Samples of up to 5 kg ride on this part of a scanner, 40 a year, and fixtures must clamp to it with M6 slot nuts once its 4 mm grid board is off. From its centre, with x to the right and y to the rear, it rests on two runners at x ±76 with M6 threads at y ±87.5, and two 5 mm pins stand 6 mm out of the right runner at y ±50, the rear one a diamond pin, relieved toward the front one. The grid board is held by dowels at ±206, −103 and M5 thumb screws at ±206, 0, and covers a 116 x 29 x 1.6 mm circuit board centred at −152, 38.5. Side windows stand 517 mm apart, and front to back there is room for 240 mm.

Clamping anywhere calls for T-slots, so I saw a stocked slotted section, 15 mm thick and 224 mm wide, to 430 mm. Its eight slots lie 25 mm apart.

They run left to right, across the runners. A 50 N load at the end overhangs the runner by 139 mm, and with the full section bending it sinks about 0.03 mm. With the slots the other way, only the 6.5 mm floor would resist at each slot, with a tenth of the stiffness.

The runners' screws fall in the outermost slots, where counterbores sink their heads onto the slot floor. No slot nut slides past the heads, so the 142 mm between them is lost for clamping in these two slots. Pin holes, thumb-screw threads and board dowels all lie in solid metal between or outside the slots. A milled pocket 3.4 mm deep takes the circuit board and leaves 1.8 mm above it. It costs one slot its lips over that length, and runs out at the left edge. It also cuts in behind the nearest lip of each neighbouring slot: the rear one hangs on 1.5 mm of metal and bends at about a sixth of a whole lip's load, the front one on 3.5 mm and at little over half. So no nut may be tightened in these three slots left of x −92, and the scanner's manual must say so.

The part in FreeCAD (millimetres):

```python
"""Table."""

import FreeCAD as App
import Part
from FreeCAD import Vector

UP = Vector(0, 0, 1)
CLEAR = {3: 3.4, 4: 4.5, 5: 5.5, 6: 6.6, 8: 9}
COUNTERBORE = {3: 6.5, 4: 8, 5: 10, 6: 11}
DOWEL_D, DOWEL_L, PRESS, SLIP, LEAD_IN = 5, 12, -0.02, 0.02, 0.5


def mirrored(*points):
    return [(way * x, y, z) for x, y, z in points for way in (1, -1)]


def grid(xs, ys, z):
    return [(x, y, z) for x in xs for y in ys]


def pair(half, middle=0):
    return middle - half, middle + half


def at_level(points, z):
    return [(x, y, z) for x, y, _ in points]


class WIDE:
    shafts = 76
    fixings = 87.5
    pins = 50


class SLOTS:  # T-slots for M6 nuts
    pitch = 25
    t = 15
    mouth = 8
    lip = 3
    room = 14
    floor = 6.5


class TABLE:
    length = 430
    w = 224
    slots = 8


class BOARD:
    t = 4


THUMB_SCREWS = mirrored((206, 0, 0))
BOARD_DOWELS = mirrored((206, -103, 0))


class BEACON:  # the circuit board; only its place, its size and the pocket's depth shape this part
    x = -152
    y = 38.5
    w = 116
    d = 29
    pocket = 3.4


def bore(shape, points, way, d, depth):
    """Round holes into the face that looks along way."""
    return shape.cut([Part.makeCylinder(d / 2, depth, Vector(*p), -way) for p in points])


def chamfer_mouth(shape, points, way, d, depth=LEAD_IN):
    return shape.cut([Part.makeCone(d / 2 + depth, d / 2, depth, Vector(*p), -way) for p in points])


def seat(shape, points, way, d, depth):
    """Fitted bores with a lead-in."""
    shape = bore(shape, points, way, d, depth)
    return chamfer_mouth(shape, points, way, d)


def counterbore(shape, points, way, d, depth, head_depth):
    shape = bore(shape, points, way, CLEAR[d], depth)
    return bore(shape, points, way, COUNTERBORE[d], head_depth)


def runner_pins(k, w):
    """Both stand in one runner; the other runner is only screwed to the plate."""
    return grid(pair(k.pins), (-k.shafts,), w)


def slotted_section(plate):
    s, corners = SLOTS, [(-plate.w / 2, SLOTS.t), (-plate.w / 2, 0), (plate.w / 2, 0), (plate.w / 2, SLOTS.t)]
    side = [(s.mouth / 2, s.t), (s.mouth / 2, s.t - s.lip), (s.room / 2, s.t - s.lip), (s.room / 2, s.floor)]
    for k in range(plate.slots):
        middle = ((plate.slots - 1) / 2 - k) * s.pitch
        corners += [(middle + a, b) for a, b in side] + [(middle - a, b) for a, b in side[::-1]]
    return corners


section = [Vector(-TABLE.length / 2, a, b) for a, b in slotted_section(TABLE)]
table = Part.Face(Part.makePolygon(section + section[:1])).extrude(Vector(TABLE.length, 0, 0))
table = counterbore(table, grid(pair(WIDE.shafts), pair(WIDE.fixings), SLOTS.t), UP, 6, SLOTS.t, SLOTS.t - SLOTS.floor)
table = bore(table, [(-v, u, w) for u, v, w in runner_pins(WIDE, SLOTS.t)], UP, DOWEL_D + SLIP, SLOTS.t)
table = seat(table, at_level(BOARD_DOWELS, SLOTS.t), UP, DOWEL_D + PRESS, DOWEL_L - BOARD.t + 2)
table = bore(table, at_level(THUMB_SCREWS, SLOTS.t), UP, 5, SLOTS.t)

# room for the circuit board
length, width = BEACON.w + 24, BEACON.d + 2
room = Part.makeBox(length, width, BEACON.pocket,
                    Vector(BEACON.x - 10 - length / 2, BEACON.y - width / 2, SLOTS.t - BEACON.pocket))
room = room.makeFillet(3.5, [e for e in room.Edges if e.BoundBox.ZLength > BEACON.pocket / 2])
table = table.cut(room)

result = table.removeSplitter()
Part.show(result)
```
